- Main housing of an outdoor wall-mounted car charger; it carries all other parts. 20,000 a year.
- Datum: X from the centre line, Y up from the bottom edge, Z out from the building wall.
- Building wall: four 6 mm screws at X ±126, Y 33 and 406.
- Front cover: 330 × 480 outline; front face at Z 170 above, swept back to Z 113 below. The cover's edge lies 28 behind that face.
- Inner lid: carries a 5 mm foam gasket whose free face lies 29.5 behind the front face. Nine screws hold the lid: X ±155.8 at Y 42, 230 and 436; X 155.8 at Y 333; X 0 at Y 8 and 461.
- Socket: through the right side at Y 299, Z 83, nose 79 across. A separate panel covers the wall round it. The socket's release button and a 16 mm key lock pass through the same side at Y 345 and Y 377.
- Inside: mounting rail at X -44, Y 195, Z 21; circuit board with screws 110 × 80 apart, centred at X -80, Y 342, Z 17.
- Supply cable: M25 entries above, below and behind.
- 400 V inside, IP54, 20 J knocks, -30 to 50 °C; 500 N outward at the socket.

The box must insulate, resist fire and take a knock in frost, so it is moulded in flame-retardant polycarbonate with 3 mm walls and about 1° of draft.

A sealing wall runs round inside the rim and ends 28 mm behind the front face. It sinks 1.5 mm into the 5 mm gasket, a 30% squeeze. Screw bosses for the lid stand outside this wall, so their holes do not pierce the seal.

The four wall screws do pass through the floor. Each sits in a well 14 mm wide and 12 mm deep that a cap can close. Between its feet the back stands 4 mm off the building wall.

On the socket side the wall steps in, so that the separate panel lies flush. Behind the panel it is only 2 mm thick, not 3, and the 500 N at the socket bears on it there. No sum yet shows that it holds: pull the socket of a moulded box outward with 500 N, at 50 °C too. If the wall yields, it needs ribs inside, down to the floor beside the socket. Posts with cored holes bring the rail to Z 21 and the board to Z 17. Slots in the bottom edge catch the cover and also drain the rim.

The model, in build123d:

```python
"""Base."""

from contextlib import contextmanager
from functools import cache
from math import cos, radians, sin, tan
from build123d import *

WIDTH = 330
HEIGHT = 480
DEPTH = 170
CORNER = 32
WALL, DRAFT, RIB_DRAFT = 3, 1, 0.6
SWEEP, SWEEP_ANGLE, KNEE, KNEE_R, ANKLE_R = 57, 26, 187, 120, 90  # the front sweeps back toward the foot
SEAM, SHELF, WAIST = 28, 49, 120  # seam and back of the rim lie so far behind the front; the outline is full size at Z = WAIST
TUB_HALF, TUB_BOTTOM, TUB_TOP, TUB_R = 147.5, 2.5, 427.5, 28  # at the wall
FLARE_Z, FLARE_R, COVE = 95, 30, 3
FOOT, FOOT_X, FOOT_LOW, FOOT_HIGH = 4, 113, 47, 372
BACK = FOOT + WALL
PAD_Y = 255  # middle foot
NOTCH_X = 83
NOTCH_W = 24
NOTCH_D = 10
TAB_AT = 37
HOOK_AT = 52
BAY_W, BAY_Z, BAY_LOW, BAY_HIGH = 60, 48, 38, 394  # cable bays
ENTRY_D, ENTRY_Z, REAR_ENTRY = 25.3, 27, (15, 82)  # M25 entries
GRIP_AT = (-55, REAR_ENTRY[1], 31)
GRIP_BED = 20
GRIP_HOLES = [(0, -13), (0, 13)]
GRIP_POSTS = [(GRIP_AT[0] + x, GRIP_AT[1] + y) for x, y in GRIP_HOLES]
WALL_SCREWS, WELL_D, WELL_TOP = [(x, y) for x in (-126, 126) for y in (33, 406)], 14, 15
SEAL_HALF, SEAL_LOW, SEAL_HIGH, SEAL_R, SEAL_W = 148.3, 15, 453, 13, 2  # middle line of the sealing wall; its bottom run lies 1 above SEAL_LOW
LID_AT = 24.5
LID_SCREW_X, STAY_Y = 155.8, 333  # a screw beside the socket keeps the wall on its gasket when the plug is pulled
LID_SCREWS = [(x, y) for x in (-LID_SCREW_X, LID_SCREW_X) for y in (42, 230, 436)] + [(LID_SCREW_X, STAY_Y), (0, 461), (0, 8)]
BOSS_R = 3.75
PILOT = 2.9
SMALL_PILOT = 2.4
LOW_FRONT = DEPTH - SWEEP
BOARD_AT = (-80, 342, 17)
BOARD_HOLES = [(x, y) for x in (-55, 55) for y in (-40, 40)]
BOARD_POSTS = [(BOARD_AT[0] + x, BOARD_AT[1] + y) for x, y in BOARD_HOLES]
RAIL_AT = (-44, 195, 21)
RAIL_PITCH = 25
RAIL_SCREWS = [(RAIL_AT[0] + k * RAIL_PITCH, RAIL_AT[1]) for k in (-2, 2)]
TIE_MOUNTS = [(60, 150, 0), (60, 215, 0), (40, 368, 90), (100, 240, 0), (100, 130, 0)]  # X, Y and turn
TIE_Z = 16
TIE_EYE = 10
TIE_POSTS = [(x + TIE_EYE * cos(radians(turn)), y + TIE_EYE * sin(radians(turn))) for x, y, turn in TIE_MOUNTS]
SOCKET_Y, SOCKET_Z = 299, 83  # from here to LOCK_Y, places are from the socket's axis: X toward the building wall, Y up, Z out from the side
PANEL_LOW, PANEL_HIGH, PANEL_REAR, PANEL_T, SEAT = -152, 61, 75, 2.5, -4.5
PEGS, PEG_D = [(15, -138), (58, -138)], 4
NOSE_R = 39.5
SOCKET_SCREWS = [(x, y) for x in (-31, 31) for y in (-37, 37)]
POST_D = 9
RELEASE_Y = 46
LOCK_Y = 78
LEAN = tan(radians(DRAFT))
SIDE = Pos(TUB_HALF + SOCKET_Z * LEAN, SOCKET_Y, SOCKET_Z) * Rot(0, 90 + DRAFT, 0)  # the socket side on the housing
LOW_ENTRY = Pos(0, BAY_LOW - ENTRY_Z * LEAN, ENTRY_Z) * Rot(90 + DRAFT, 0, 0)
HIGH_ENTRY = Pos(0, BAY_HIGH + ENTRY_Z * LEAN, ENTRY_Z) * Rot(-90 - DRAFT, 0, 0)
BACK_ENTRY = Pos(*REAR_ENTRY, FOOT) * Rot(180, 0, 0)
UPRIGHT = Rot(-90, 0, 0)
CUT, KEEP, MIDDLE = Mode.SUBTRACT, Mode.INTERSECT, [(0, 0)]


@contextmanager
def pad(start, end, draft=DRAFT, mode=Mode.ADD, on=Location()):
    """A sketch at Z = start, extruded to Z = end and narrowing by its draft."""
    with BuildSketch(mode=Mode.PRIVATE) as outline:
        yield outline
    body = extrude(outline.sketch, abs(end - start), dir=(0, 0, 1), taper=draft, mode=Mode.PRIVATE)
    add(on * Pos(0, 0, start) * (body if end > start else body.mirror(Plane.XY)), mode=mode)


def span(x0, x1, y0, y1, r=0, mode=Mode.ADD):
    """A rectangle between limits, with corners of radius r."""
    with Locations(((x0 + x1) / 2, (y0 + y1) / 2)):
        return RectangleRounded(x1 - x0, y1 - y0, r, mode=mode) if r else Rectangle(x1 - x0, y1 - y0, mode=mode)


def rounds(places, d, start, end, draft=RIB_DRAFT, mode=Mode.ADD, on=Location()):
    """Round bosses."""
    with pad(start, end, draft, mode, on), Locations(*places):
        Circle(d / 2)


def holes(places, d, start, end, draft=0, on=Location()):
    rounds(places, d, start, end, draft, CUT, on)


def pilots(places, start, end, d=PILOT):
    """Cored holes for thread-forming screws."""
    holes(places, d, start, end, 0.5)


def front_at(y):
    """Z of the front face on its two flat parts."""
    return DEPTH if y > KNEE else LOW_FRONT


@cache
def behind(depth):
    """All that lies more than depth behind the swept front face."""
    knee = KNEE + depth * tan(radians(SWEEP_ANGLE / 2))
    ankle = knee - SWEEP / tan(radians(SWEEP_ANGLE))
    high, low = DEPTH - depth, LOW_FRONT - depth
    with BuildPart() as room:
        with BuildSketch(Plane.YZ) as side:
            Polygon((-80, -80), (560, -80), (560, high), (knee, high), (ankle, low), (-80, low), align=None)
            fillet(side.vertices().sort_by_distance((knee, high))[0], KNEE_R - depth)
            fillet(side.vertices().sort_by_distance((ankle, low))[0], ANKLE_R + depth)
        extrude(amount=WIDTH, both=True)
    return room.part


def outline(inset):
    span(inset - WIDTH / 2, WIDTH / 2 - inset, inset, HEIGHT - inset, CORNER - inset)


def swept_edges(body, end):
    """The edges round the swept face of a body whose other end is flat at Z = end."""
    return [e for e in body.edges() if all(abs(v.Z - end) > 1 for v in e.vertices())
            and not (abs(e.center().X) < 1 and CORNER < e.center().Y < HEIGHT - CORNER)]


@cache
def rim_prism(inset):
    with BuildPart() as prism:
        with pad(DEPTH, 0, RIB_DRAFT):
            outline(inset - (DEPTH - WAIST) * tan(radians(RIB_DRAFT)))
    return prism.part


@cache
def base_body(inset):
    """Tub and rim as one solid, inset from the outer skin and open to the front."""
    with BuildPart() as rim:
        add(rim_prism(inset))
        add(behind(SHELF - inset), mode=CUT)
        fillet(swept_edges(rim, DEPTH), 5 - inset)
        with pad(0, DEPTH, 0, CUT), GridLocations(2 * NOTCH_X, 0, 2, 1):
            span(-NOTCH_W / 2 - inset, NOTCH_W / 2 + inset, HEIGHT - NOTCH_D - inset, HEIGHT + 20, 1.5 + inset)
    with BuildPart(mode=Mode.PRIVATE) as body:
        end, r, centre = DEPTH - SHELF + inset + 1, FLARE_R + inset, TUB_TOP + FLARE_Z * LEAN + FLARE_R
        with BuildSketch(Plane.YZ):
            with BuildLine():
                top = Line((TUB_TOP - inset + inset * LEAN, inset), (centre - r, FLARE_Z))
                flare = TangentArc(top @ 1, (centre - (r ** 2 - (end - FLARE_Z) ** 2) ** 0.5, end), tangent=top % 1)
                Polyline(flare @ 1, (TUB_BOTTOM + inset - end * LEAN, end), (TUB_BOTTOM + inset, inset), top @ 0)
            make_face()
        extrude(amount=WIDTH, both=True)
        with pad(DEPTH, -1, mode=KEEP):
            Rectangle(2 * (TUB_HALF - inset + DEPTH * LEAN), 3 * HEIGHT)
        fillet([e for e in body.edges() if e.bounding_box().size.Z > 5], TUB_R - inset)
        with pad(inset - 1, inset + FOOT, 10, CUT):  # the back stands clear of the wall between the feet
            span(-FOOT_X - inset, FOOT_X + inset, -20, HEIGHT)
            span(-WIDTH, WIDTH, FOOT_LOW - inset, FOOT_HIGH + inset)
        rounds([(0, PAD_Y)], 36 - 2 * inset, inset + FOOT + 1, inset, 10)
        with pad(0, BAY_Z + inset, mode=CUT):
            span(-BAY_W / 2 - inset, BAY_W / 2 + inset, -20, BAY_LOW + inset, 4 + inset)
            span(-BAY_W / 2 - inset, BAY_W / 2 + inset, BAY_HIGH - inset, HEIGHT, 4 + inset)
        add(rim.part)
        if inset < WALL / 2:  # the outer skin blends from the tub into the rim
            fillet([e for e in body.edges(Select.NEW) if all(v.Y > TUB_R - 5 for v in e.vertices())], COVE + inset)
    return body.part


def seal_line(grow, low=SEAL_LOW + 1, mode=Mode.ADD):
    span(-SEAL_HALF - grow, SEAL_HALF + grow, low - grow, SEAL_HIGH + grow, SEAL_R + grow, mode)


@cache
def panel_room(gap, floor):
    """The side panel's share of the housing."""
    with BuildPart() as room:
        with pad(20, floor, RIB_DRAFT):
            span(-100, PANEL_REAR + 2.5 * gap, PANEL_LOW - gap, PANEL_HIGH + gap, 5)
    return room.part


def socket_window(gap, mode=Mode.ADD):
    """Outline of the socket's nose and of the release button's sleeve."""
    Circle(NOSE_R + gap, mode=mode)
    span(-13.3 - gap, 13.3 + gap, 30, RELEASE_Y + 6.8 + gap, 2, mode)


@cache
def make_base():
    with BuildPart() as walls:  # sealing wall, ribs, board posts and the pads for the cover's screws
        with pad(0, DEPTH - SEAM + 1, RIB_DRAFT):
            seal_line(SEAL_W / 2 + 1.5, SEAL_LOW + 1.7)
        with pad(DEPTH - SEAM + 1, 0, mode=CUT):
            seal_line(-SEAL_W / 2, SEAL_LOW)
        for x, y in LID_SCREWS[:6]:
            with pad(front_at(y) - SHELF, front_at(y) - SEAM - 4, RIB_DRAFT), Locations((x, y)):
                Rectangle(15, 2)
        with pad(BAY_Z, LOW_FRONT - SEAM - 1, RIB_DRAFT):
            span(-3.6, 3.6, 0, LID_SCREWS[-1][1])
        with pad(DEPTH - SHELF, DEPTH - TAB_AT + 4, RIB_DRAFT), GridLocations(2 * NOTCH_X, 0, 2, 1):
            span(-3.6, 3.6, HEIGHT - NOTCH_D - 13, HEIGHT - NOTCH_D, 1)
        rounds(BOARD_POSTS, 6.6, 0, BOARD_AT[2])
        add(base_body(WALL / 2), mode=KEEP)
    with BuildPart() as seat:  # the wall steps in behind the side panel
        with pad(-2, SEAT, 20, on=SIDE):
            Polygon((-60, PANEL_LOW - 5), (82, PANEL_LOW - 7), (82, 100), (-60, 98), align=None)
        add(behind(SHELF - 10), mode=KEEP)
        add(base_body(WALL / 2), mode=KEEP)
    with BuildPart() as base:
        add(base_body(0))
        add(base_body(WALL), mode=CUT)
        add([walls.part, seat.part])
        add(behind(SEAM), mode=KEEP)
        add(SIDE * panel_room(0.3, -PANEL_T) & behind(SHELF - WALL - 0.3), mode=CUT)
        add(SIDE * panel_room(0.3, 0.2), mode=CUT)
        for x, y in LID_SCREWS:
            top, root = front_at(y) - LID_AT, BAY_Z + WALL if y < BAY_LOW else front_at(y) - SHELF + WALL
            if x > 0 and PANEL_LOW < y - SOCKET_Y < PANEL_HIGH:  # this one hangs on the sealing wall, clear of the panel
                root += 1.5
                with pad(root - 1, top - 6, RIB_DRAFT):
                    span(SEAL_HALF, x, y - 1.7, y + 1.7)
            rounds([(x, y)], 2 * BOSS_R + 0.2, root - 1, top)
            pilots([(x, y)], top, max(root + 0.5, top - 30))
        rounds(WALL_SCREWS, WELL_D + 4, WALL - 1, WELL_TOP)
        holes(WALL_SCREWS, WELL_D, WELL_TOP, WALL, RIB_DRAFT)
        holes(WALL_SCREWS, 6.5, WALL, 0, DRAFT)
        rounds(RAIL_SCREWS, 9.5, BACK - 1, RAIL_AT[2])
        pilots(RAIL_SCREWS, RAIL_AT[2], BACK, 3.4)
        pilots(BOARD_POSTS, BOARD_AT[2], BACK, SMALL_PILOT)
        rounds(TIE_POSTS, 6.6, BACK - 1, TIE_Z)
        with pad(BACK - 1, TIE_Z, RIB_DRAFT), Locations(*[Pos(x, y) * Rot(0, 0, turn) for x, y, turn in TIE_MOUNTS]):
            span(-4, TIE_EYE, -0.9, 0.9)
        pilots(TIE_POSTS, TIE_Z, BACK, SMALL_PILOT)
        with pad(BACK - 1, GRIP_BED, RIB_DRAFT), Locations(GRIP_AT[:2]):  # the supply cable is clamped on this rib
            Rectangle(2.2, 2 * GRIP_HOLES[1][1])
        rounds(GRIP_POSTS, 2 * BOSS_R + 0.2, BACK - 1, GRIP_AT[2])
        pilots(GRIP_POSTS, GRIP_AT[2], BACK)
        for entry in (LOW_ENTRY, HIGH_ENTRY, BACK_ENTRY):
            holes(MIDDLE, ENTRY_D, 1, -WALL - 1, on=entry)
        holes([(x, TAB_AT - DEPTH) for x in (-NOTCH_X, NOTCH_X)], PILOT, HEIGHT, HEIGHT - NOTCH_D - 11.3, on=UPRIGHT)
        with pad(0, 5, 2, CUT, UPRIGHT), GridLocations(2 * NOTCH_X, 0, 2, 1):  # catches for the cover, which also drain the rim
            span(-7.5, 7.5, HOOK_AT - LOW_FRONT - 0.3, HOOK_AT - LOW_FRONT + 3.6)
        with pad(0, SEAT - 1, 3, CUT, SIDE):
            socket_window(0.6)
        holes(SOCKET_SCREWS, POST_D + 1.2, 0, SEAT - 1, 3, SIDE)
        holes(PEGS, PEG_D + 0.8, 0, SEAT - 1, 3, SIDE)
        holes([(0, LOCK_Y)], 28, 1, SEAT - 1, 28, SIDE)
    return base.part


result = make_base()
```
